A hexacopter's flight controller reads its motion sensors best when motor hum doesn't reach it. This pad is the only thing between the controller and the aluminium deck.
- Controller: flat underside, 70 × 76 mm with 5 mm corners, 140 g. A 40 g radio sits on top of it.
- Deck: flat and level under the whole controller.
- Fixing: the pad is glued to the deck, and the controller to the pad. Nothing else holds the controller down.
- The pad may lift the controller by up to 10 mm.
- Hum to keep out: from about 610 Hz, hovering with an empty tank, to 1,200 Hz at full thrust.
- The controller must not rock or lean in flight.
- Needed: 300 a year.

A pad under the whole base keeps the controller from rocking, which four small mounts would allow more easily. So the outline is the controller's own, 70 × 76 mm, with 6 mm corners that stay just inside the case.

I choose closed-cell foam, 6 mm thick. The 180 g above it press with only 0.3 kPa, so it hardly sinks and the controller stays level. For a fairly stiff foam of 0.3 MPa, the stiffness is 0.3 × 5,290 / 6 = 265 N/mm. With 0.18 kg on top, that resonates near 190 Hz, far below the hum. Slower shaking, at the rotors' own speed, still passes through. The result needs measuring in flight.

A plain flat shape is die-cut from sheet in one stroke.

The model, in CadQuery:

```python
"""Damper pad."""

import cadquery as cq

CONTROLLER_W = 70
CONTROLLER_L = 76
DAMPER_T = 6

result = (
    cq.Workplane("XY")
    .rect(CONTROLLER_W, CONTROLLER_L)
    .extrude(DAMPER_T)
    .edges("|Z")
    .fillet(6)
)
```
